- Joins a field wire to a coil lead in one pole of a terminal block, at 16.7 A continuous.
- Datum: centre of the insert's back face; y along the wires, z toward the fitter.
- Wires: bare copper of 2.5 to 10 mm² from one end, a 2.36 x 2 mm coil lead from the other, both centred on z = 4.5 mm.
- Clamp screws: M5 x 0.8 with a 4.5 mm ball end, along z at y = ±6 mm. Each has 11 mm from the underside of its head to its tip, and must close fully on an empty hole.
- Plastic cell: 9.3 mm wide, 25.6 mm long, 12.2 mm deep. A rib 1.5 x 20 mm supports the back.
- Forces: 150 N screwdriver push toward the back, 150 N pull along the wire.
- Dry cabinet, 50 °C.
- 60,000 a year.

Current, thread and clamping all meet in this piece, so it is solid: 9 x 12 mm brass C360, sawn to 25 mm, drilled, tapped and nickel plated. C360 cuts cleanly and conducts well enough. Where a screw hole meets the bore about 60 mm² remains, which carries only 0.3 A/mm².

One 5.3 mm bore runs right through and serves both wires. It leaves 1.85 mm of brass at the back and on each side. Both ends are countersunk to 8 mm, so strands find their way in.

The two M5 holes run from the front into the bore. They have 4.85 mm of thread, six turns. From the floor of the bore to the front face is 10.15 mm, so an 11 mm screw closes on the floor before its head touches the insert.

The screws as specified do not go in, though. An M5 thread is 4.13 to 4.33 mm across its crests, so a 4.5 mm ball is at least 0.16 mm too big to pass. The clamp screw's designer is therefore asked for a 4 mm ball, with the 11 mm length kept. It passes the tightest thread with 0.13 mm to spare and still closes on the floor of the bore, so the insert's holes suit it as they are.

CAD program (build123d, mm):

```python
"""Terminal insert."""

from build123d import *

UP = (Align.CENTER, Align.CENTER, Align.MIN)
CLAMP_PITCH = 12
INSERT_W, INSERT_D, INSERT_L = 9, 12, 25
WIRE_BORE = 5.3
BORE_AT = 4.5
FUNNEL_D = 8
CLAMP_D = 5

with BuildPart() as insert:
    Box(INSERT_W, INSERT_L, INSERT_D, align=UP)
    with Locations([Location((0, -side * INSERT_L / 2, BORE_AT), (side * 90, 0, 0)) for side in (-1, 1)]):
        CounterSinkHole(WIRE_BORE / 2, FUNNEL_D / 2, INSERT_L / 2, 90)  # leads the wire in
    with Locations((0, 0, BORE_AT)), GridLocations(0, CLAMP_PITCH, 1, 2):
        Cylinder(CLAMP_D / 2, INSERT_D, align=UP, mode=Mode.SUBTRACT)  # tapped M5

result = insert.part
```
